Foot under each motor of a 7.5 N quadcopter, which lands on grass, dirt and concrete, often while sliding. 20,000 are needed a year.

Datum: rotor axis, x outward along the arm, z = 0 the arm's underside, mm.

- Arm: 5.5 thick. Its motor pad has corners (21.3, 0) R5, (6.8, ±10.5) R3, (0.5, ±9.1) R15 and (-7.2, ±12) R3.5, then narrows inboard.
- Four M3 x 10 motor screws pass up through the foot and the arm, at 45° on a 16 circle. They must enter the motor by 2 to 3, to stay clear of its windings. Heads are 5.7 across and 1.65 high.
- The arm has a 5.2 hole at x 11.7, free for use.
- Other hardware hangs up to 6.15 below the arm; the foot must reach lower.
- The kit ships without motors, yet foot and screws must stay on.

The screw length settles the seat: 10 - 5.5 - 2 = 2.5 mm into the motor, so 2 mm of plastic lies under each head. Soft plastic there limits the tightening torque, which is the price of having no metal sleeves.

The foot is moulded in TPU. It follows the motor pad's outline and deepens to a narrow keel, 8.5 mm down near the heel, 2.35 mm lower than any other hardware. The screw heads sit up in round 6 mm pockets, off the ground. A slot 19 mm long and 4 mm deep cores the keel from the side hidden by the arm.

For shipping, two grips do the work. The screw holes are 2.5 mm, so M3 threads bite. A peg 5.7 mm across and 1.5 mm high presses into the arm's 5.2 mm hole, and in use it also takes the drag of a sliding landing.

The holes suit the 16 mm circle only. A motor with wider holes needs another foot.

The model, in build123d:

```python
"""Skid. A soft shoe under the motor pad, with a sharp keel that is deepest near its heel. z = 0 is the arm's underside."""

from build123d import *

SKID_H = 8.5
M3 = 3
M3_PITCH = 0.5
M3_CORE = M3 - M3_PITCH
DRAFT = 1.5  # degrees, on the moulded pieces
MOTOR_PAD = [(21.3, 0, 5), (6.8, 10.5, 3), (0.5, 9.1, 15), (-7.2, 12, 3.5)]
MOTOR_CIRCLES = (16, 19)  # the 16 x 16, 16 x 19 and 19 x 19 M3 patterns of 22xx and 23xx motors; the arms are slotted for all three
MOTOR_ANGLE = 45  # of the screws, from the arm's axis
TIP_HOLE_D, TIP_HOLE_X = 5.2, 11.7
SKID_HEEL = [(-15.6, 5.6, 3), (-15.6, 0, 0)]
SKID_RIM_HALF, SKID_KEEL_HALF, SKID_BEVEL = 12.5, 0.3, 3
SKID_SEAT = 2  # under the screw heads: an M3 x 10 goes 2.5 into the base of the motor, and stays clear of its windings
SKID_HOLE = M3_CORE  # the thread bites into it, so that the screws stay in until a motor is fitted
SKID_POCKET = 6
PEG_H, PEG_LEAD, PEG_GRIP = 1.5, 0.3, 0.5
SKID_CORE_X, SKID_CORE_L, SKID_CORE_W, SKID_CORE_DEPTH = -4, 19, 2.4, 4
SKID_SECTIONS = [(-16.5, 3.4, 0.8), (-13.5, 6.8, 0.6), (-8, SKID_H, 0.3), (-2, 7.9, 0.2), (5, 6.2, 0.5), (11, 5.6, 0.5), (15, 4.1, 0.5), (18.5, 1.2, 0.5)]
FLOOR = (Align.CENTER, Align.CENTER, Align.MIN)


def whole(half):
    """The corners of a symmetric outline, from its half. A sharp corner on the centre line is a straight edge."""
    right = [c for c in half if c[0] or c[2:] != (0,)]
    return right + [(-c[0], *c[1:]) for c in reversed(half) if c[0]]


def along_arm(half):
    """The corners of an outline that is symmetric about the arm's axis."""
    return [(x, y, r) for y, x, r in whole([(y, x, r) for x, y, r in half])]


def rounded(corners):
    """A sketch through the corners, each rounded by its radius."""
    with BuildSketch() as sketch:
        with BuildLine():
            FilletPolyline(*[c[:2] for c in corners], radius=[c[2] for c in corners], close=True)
        make_face()
    return sketch.sketch


MOTOR_SCREWS = PolarLocations(MOTOR_CIRCLES[0] / 2, 4, start_angle=MOTOR_ANGLE).locations

with BuildPart() as part:
    for x, keel, rim in SKID_SECTIONS:
        with BuildSketch(Plane.YZ.offset(x)):
            Polygon(*whole([(SKID_KEEL_HALF, -keel), (SKID_RIM_HALF, -rim), (SKID_RIM_HALF, 1)]), align=None)
    loft()
    extrude(rounded(along_arm(MOTOR_PAD + SKID_HEEL)), SKID_H, dir=(0, 0, -1), taper=SKID_BEVEL, mode=Mode.INTERSECT)
    # Round pockets for the screw heads, inside the rim
    with Locations(*MOTOR_SCREWS):
        Hole(SKID_HOLE / 2)
    with BuildSketch(Plane.XY.offset(-SKID_SEAT)):
        with Locations(*MOTOR_SCREWS):
            Circle(SKID_POCKET / 2)
    extrude(amount=-SKID_H, taper=-DRAFT, mode=Mode.SUBTRACT)
    # The keel is cored out from the hidden side
    with BuildSketch():
        with Locations((SKID_CORE_X, 0)):
            SlotOverall(SKID_CORE_L, SKID_CORE_W)
    extrude(amount=-SKID_CORE_DEPTH, taper=DRAFT, mode=Mode.SUBTRACT)
    # The peg sits in the arm's tip hole and takes the drag of a landing
    with Locations((TIP_HOLE_X, 0)):
        Cylinder((TIP_HOLE_D + PEG_GRIP) / 2, PEG_H, align=FLOOR)
    chamfer(part.faces().sort_by(Axis.Z)[-1].edges(), PEG_LEAD)

result = part.part
```
